Keep a lithium battery from being pierced or shorted by the circuit board above it. That is the whole job of this part, in a small walking robot used by learners.

Datum: the board's centre, +y to the rear, seen in plan. The board's underside has solder pins 1.2 mm long. Those above the battery that carry current lie between y = -21 and 34 and within 16 mm of the centre line. The board itself runs from y = -25 to at least 43 here. The battery is 34 mm wide, from y = -26 to 36, with its top 4.0 mm below the board. A 0.8 mm strap passes over it. The battery is slid out to the rear and replaced often, and must not drag the guard along. Posts stand 24 mm from the centre line on both sides. 300 a year.

A soft, insulating sheet stuck to the board does this without any fasteners, and the pins simply sink into it. I use self-adhesive foam, 3 mm thick. The 1.2 mm pins leave 1.8 mm of foam below their tips, and the strap still passes with 4.0 - 3.0 - 0.8 = 0.2 mm to spare.

Sticking it to the board, not to the battery, keeps it in place when packs are changed.

It is 36 mm wide, 1 mm beyond the battery on each side and well inside the posts. It runs from y = -24 to 42, at least 1 mm short of the board's edges, so it covers every live pin over the battery and 6 mm of the way by which the battery leaves. The corners have a 2 mm radius, so that they are less likely to peel. Laser cutting needs no die for 300 a year.

The part in build123d (millimetres):

```python
"""Guard, drawn about its own centre, which lies at y = 9 from the board's centre and 1.5 mm below the board's underside."""

from functools import cache
from build123d import *

PCB_L = 50.0
PCB_TAIL_Y = 43.0
GUARD_T = 3.0
BATTERY, BATTERY_Y = (34.0, 62.0, 13.0), 5.0
RECEIVER, RECEIVER_Y = (24.0, 9.0, 19.0), -31.5
PAD = (BATTERY[0] + 2, BATTERY_Y + BATTERY[1] / 2 + 1 - RECEIVER_Y + RECEIVER[1] / 2)
GUARD = (PAD[0], PCB_L / 2 + PCB_TAIL_Y - 2)


def foam(size, thickness):
    with BuildPart() as sheet:
        with BuildSketch():
            RectangleRounded(*size, 2)
        extrude(amount=thickness / 2, both=True)
    return sheet.part


@cache
def make_guard():
    return foam(GUARD, GUARD_T)


result = make_guard()
```
